This gear passes the motor's turning to the hollow input of a robot's main reducer. Heights count upward from the input's flange face.

- Input flange: spigot 70 mm across and 3 mm high, bore 62 mm, six M6 threads 15 mm deep on a 92 mm circle.
- Pinion: 26 teeth, module 1.75, pressure angle 20°, axis 120.75 mm away, teeth from 0 to 20 mm.
- A fixed cable pipe, 56 mm across, passes up through the middle.
- A ball bearing 70 × 90 × 10 mm, with its lower face at 26 mm, steadies the top. Its outer ring slides in the housing.
- The housing's ceiling is at 26 mm out to a radius of 54 mm, and at 24 mm beyond; its wall has a radius of 104 mm.
- Peak torque 55 N m, up to 1,010 rpm, in grease.
- Yearly need: 200.

The centre distance and the pinion fix 112 teeth, a ratio of 4.31. The tip radius is 99.75 mm, which leaves 4 mm to the housing's wall.

I turn the blank from a ring of tempered 42CrMo4 and hob the teeth. Tempered stock needs no hardening afterwards, so the wheel isn't distorted and needs no tooth grinding. The peak tooth force is only 55 / 0.098 = 560 N over an 18 mm face. The pinion is wider, so the full face always meshes.

The 18 mm disc also leaves 8 mm below the ceiling's middle. The M6 heads take 6 of that. They stand clear of a hub 76 mm across.

A recess of 70 mm, 4 mm deep, centres the wheel on the input's spigot. On top, the hub steps down to a 70 mm journal, 10 mm long, with a light press for the bearing's inner ring. The 62 mm bore leaves 3 mm all round the pipe.

CAD program (build123d, mm):

```python
"""Swing wheel."""

import math
from collections import namedtuple
from build123d import *

Flat = namedtuple("Flat", "way level spots size stock open", defaults=[0])  # milled face: a diameter or (length, width, corner); open: hole in its middle
Seat = namedtuple("Seat", "way level spots d depth cored", defaults=[0])  # H7 bore with a lead-in; cored: the hole that is there before
Drill = namedtuple("Drill", "way level spots d depth sink", defaults=[None])  # through hole; sink: counterbore (diameter, depth)
Tap = namedtuple("Tap", "way level spots d depth through", defaults=[False])
CENTRE = [(0, 0)]
PITCH = {3: 0.5, 4: 0.7, 5: 0.8, 6: 1, 8: 1.25, 10: 1.5, 12: 1.75, 20: 2.5, 25: 1.5}
CLEAR = {3: 3.4, 4: 4.5, 5: 5.5, 6: 6.6, 8: 9, 10: 11, 12: 13.5, 20: 22, 25: 25.5}
LEAD = 0.5  # lead-in chamfer
POINT = 140  # drill point
REAM_STOCK, REAM_RUN_OUT = 0.2, 1.5
SNUG = 0.012  # interference of a bearing's seat


def sin(a):
    return math.sin(math.radians(a))


def cos(a):
    return math.cos(math.radians(a))


def tan(a):
    return math.tan(math.radians(a))


def polar(r, angle, at=(0, 0)):
    return at[0] + r * cos(angle), at[1] + r * sin(angle)


def circle_of(d, count, start=0, at=(0, 0)):
    return [polar(d / 2, start + k * 360 / count, at) for k in range(count)]


BEARINGS = {"MR148": (8, 14, 4, 2), "698": (8, 19, 6, 7), "6804": (20, 32, 7, 18), "6807": (35, 47, 7, 30), "6814": (70, 90, 10, 140), "6818": (90, 115, 13, 280)}  # bore, outside, width, grams
JOURNAL = {size: b[0] + SNUG / 2 for size, b in BEARINGS.items()}
SWING_MODULE = 1.75
SWING_WHEEL_TEETH = 112
SWING_FACE = 18
WHEEL_LEVEL, WHEEL_PILOT, WHEEL_BORE, WHEEL_SCREWS = 228, 70, 62, circle_of(92, 6)
GEAR_CEILING = 254
WHEEL_TIP, WHEEL_NECK = SWING_MODULE * (SWING_WHEEL_TEETH + 2) / 2, GEAR_CEILING - WHEEL_LEVEL
WHEEL_PROFILE = [(WHEEL_BORE / 2, 4), (WHEEL_PILOT / 2, 4), (WHEEL_PILOT / 2, 0, LEAD), (WHEEL_TIP, 0), (WHEEL_TIP, SWING_FACE), (38, SWING_FACE), (38, WHEEL_NECK),
                 (JOURNAL["6814"] / 2, WHEEL_NECK), (JOURNAL["6814"] / 2, WHEEL_NECK + 10, LEAD), (WHEEL_BORE / 2, WHEEL_NECK + 10, LEAD)]
WHEEL_CUTS = [Drill("+Z", SWING_FACE, WHEEL_SCREWS, CLEAR[6], SWING_FACE)]
BACKLASH = 0.08  # in modules
FROM_BASE = (Align.CENTER, Align.CENTER, Align.MIN)
WAYS = {sign + axis: Vector(*(s * (axis == a) for a in "XYZ")) for sign, s in (("+", 1), ("-", -1)) for axis in "XYZ"}


def point(way, level, spot):
    return Vector(*spot[:"XYZ".index(way[1])], level, *spot["XYZ".index(way[1]):])


def plane(way, level, spot=(0, 0)):
    return Plane(point(way, level, spot), x_dir=(0, 1, 0) if way[1] == "X" else (1, 0, 0), z_dir=WAYS[way])


def places(way, level, spots):
    return [plane(way, level, spot).location for spot in spots]


def chamfered(profile):
    """The points of a profile; a third number on a point is its chamfer."""
    out = []
    for before, p, after in zip(profile[-1:] + profile[:-1], profile, profile[1:] + profile[:1]):
        out += [tuple(a + (b - a) * p[2] / math.dist(p[:2], q[:2]) for a, b in zip(p[:2], q[:2])) for q in (before, after)] if len(p) > 2 else [p]
    return out


def turned(profile):
    """The solid of a profile (radius, z)."""
    with BuildPart() as piece:
        with BuildSketch(Plane.XZ):
            Polygon(*chamfered(profile), align=None)
        revolve(axis=Axis.Z)
    return piece.part


def boss(way, level, spots, d, height, mode=Mode.ADD):
    with Locations(*places(way, level, spots)):
        Cylinder(d / 2, height, align=FROM_BASE, mode=mode)


def pad(way, level, spots, size, height, taper=0, mode=Mode.ADD, turn=0):
    """A rectangle (length, width, corner radius), extruded."""
    for spot in spots:
        with BuildSketch(plane(way, level, spot)) as outline:
            if 2 * size[2] == min(size[:2]):
                SlotOverall(max(size[:2]), min(size[:2]), rotation=90 * (size[1] > size[0]) + turn)
            else:
                RectangleRounded(*size, rotation=turn)
        extrude(outline.sketch, height, taper=taper, mode=mode)


def blind_end(d, depth):
    return [(d / 2, -depth), (0, -depth - d / 2 / tan(POINT / 2))]


def cutter(f):
    """What a feature takes away, below and above z = 0."""
    if isinstance(f, Flat):
        with BuildPart() as room:
            (pad if isinstance(f.size, tuple) else boss)("+Z", 0, CENTRE, f.size, f.stock + 0.5)
        return room.part
    r = f.d / 2
    if isinstance(f, Seat):
        wall = [(r + LEAD + 0.2, 0.2), (r, -LEAD), (r, -f.depth), (0, -f.depth)]
    elif isinstance(f, Drill) and f.sink:
        wall = [(f.sink[0] / 2, 0.2), (f.sink[0] / 2, -f.sink[1]), (r, -f.sink[1]), (r, -f.depth), (0, -f.depth)]
    elif isinstance(f, Drill) or f.through:
        wall = [(r, 0.2), (r, -f.depth), (0, -f.depth)]
    else:
        core, beyond = (f.d - PITCH[f.d], 3 * PITCH[f.d]) if isinstance(f, Tap) else (f.d - REAM_STOCK, REAM_RUN_OUT)
        wall = [(r, 0.2), (r, -f.depth), (core / 2, -f.depth), *blind_end(core, f.depth + beyond)]
    return turned([(0, 0.2), *wall])


def machine(features):
    """Cuts a list of machined features from the piece that is being built."""
    if features:
        add([tool.moved(at) for f in features for tool in [cutter(f)] for at in places(f.way, f.level, f.spots)], mode=Mode.SUBTRACT, clean=False)


def involute_teeth(module, teeth):
    """The outline of a spur gear with a tooth on +x."""
    pitch = module * teeth / 2
    base, root, tip = pitch * cos(20), pitch - 1.25 * module, pitch + module

    def half(r):
        roll = math.acos(min(base / r, 1))
        return math.degrees((math.pi / 2 - BACKLASH) / teeth + tan(20) - math.radians(20) - math.tan(roll) + roll)

    radii, edges = (root, (root + tip) / 2, tip), []
    for k in range(teeth):
        a = k * 360 / teeth
        up, down = [polar(r, a - half(r)) for r in radii], [polar(r, a + half(r)) for r in radii[::-1]]
        edges += [Edge.make_three_point_arc(*up), Edge.make_line(up[-1], down[0]), Edge.make_three_point_arc(*down), Edge.make_line(down[-1], polar(root, a + 360 / teeth - half(root)))]
    return Face(Wire(edges))


with BuildPart() as wheel:
    add(turned(WHEEL_PROFILE))
    extrude(involute_teeth(SWING_MODULE, SWING_WHEEL_TEETH), WHEEL_NECK + 10, dir=(0, 0, 1), mode=Mode.INTERSECT)
    machine(WHEEL_CUTS)

result = wheel.part
```
